Design the sheet for one tooth of a servo motor's stator. Twelve equal teeth, each a stack 76 mm long, are wound singly, then slid together lengthwise into a ring that must hold itself until the frame is shrunk on.

The frame is aluminium with a 116 H7 bore, and must still grip with both at 140 °C. The rotor is 74.8 mm across and has eight poles; it needs at least 0.5 mm of air. It turns at up to 3,000 rpm. The coil has 21 turns of 1.4 mm wire on a moulded bobbin that lines the tooth. One 4 mm pin through the frame reaches 2 mm into the ring, at the middle of whichever tooth stands on top. All teeth must be the same. We need about 7.3 million sheets a year.

Eight poles at 3,000 rpm reverse the field at 200 Hz, so I use thin sheet: 0.5 mm M400-50A. Millions of equal pieces call for stamping, from strip with a bonding varnish that makes each stack solid.

The outer radius is 58.1 mm, so the free ring is 0.2 mm larger than the bore. Heating to 140 °C costs about 116 × 11.5e-6 × 120 = 0.16 mm and the bore tolerance 0.035 mm, which leaves 0.005 mm of grip and nothing for the sheet's own tolerance. The drawing must therefore hold the free ring to 116.2 mm, +0.05/0: a smaller one can come loose in a hot frame. The inner radius of 38 mm keeps more than 0.5 mm of air after the squeeze.

The tooth is 10 mm wide. The yoke carries half its flux and is 5.3 mm deep at the joints. The shoe is 18.2 mm wide and leaves slots of 1.5 mm.

A 2 mm round tongue on one side enters a socket on the other. Its centre lies 0.6 mm beyond the joint, so it hooks. Every sheet has the pin's notch, so one die makes all.

The model, in build123d:

```python
"""Stator lamination."""

import math
from build123d import *

STATOR_D = 116
LAMINATION_T = 0.5
SLOTS, BORE_R, TOOTH_W, SHOE_X, SHOE_W, YOKE_X = 12, 38, 10, 40.3, 18.2, 51
SLOT_ANGLE = 360 / SLOTS
STATOR_SHRINK = 0.2  # the frame goes hot over the cold stack; with both at 140 C the widest H7 bore still grips
DOVETAIL_R, DOVETAIL_D, DOVETAIL_ANGLE = 55.4, 2, 0.6  # a round dovetail, centred so many degrees beyond the joint, links each segment to the next
STATOR_PIN_D = 4
STATOR_PIN_IN = 2
CUT = Mode.SUBTRACT


def tan(degrees):
    return math.tan(math.radians(degrees))


def polar(r, angle):
    return r * math.cos(math.radians(angle)), r * math.sin(math.radians(angle))


outer, half = (STATOR_D + STATOR_SHRINK) / 2, SLOT_ANGLE / 2
lip = math.sqrt(BORE_R**2 - (SHOE_W / 2) ** 2)
with BuildPart() as p:
    with BuildSketch():
        with BuildLine():
            ThreePointArc(polar(outer, -half), (outer, 0), polar(outer, half))
            ThreePointArc((lip, -SHOE_W / 2), (BORE_R, 0), (lip, SHOE_W / 2))
            for s in (1, -1):
                Polyline(polar(outer, s * half), (YOKE_X, s * YOKE_X * tan(half)), (YOKE_X, s * TOOTH_W / 2), (SHOE_X, s * TOOTH_W / 2), (lip + 1.5, s * SHOE_W / 2), (lip, s * SHOE_W / 2))
        make_face()
        with Locations(polar(DOVETAIL_R, DOVETAIL_ANGLE + half)):
            Circle(DOVETAIL_D / 2)
        with Locations(polar(DOVETAIL_R, DOVETAIL_ANGLE - half)):
            Circle(DOVETAIL_D / 2 + 0.02, mode=CUT)
        with Locations((STATOR_D / 2, 0)):
            RectangleRounded(2 * STATOR_PIN_IN + 0.6, STATOR_PIN_D + 0.05, 0.4, mode=CUT)
    extrude(amount=LAMINATION_T)

result = p.part
```
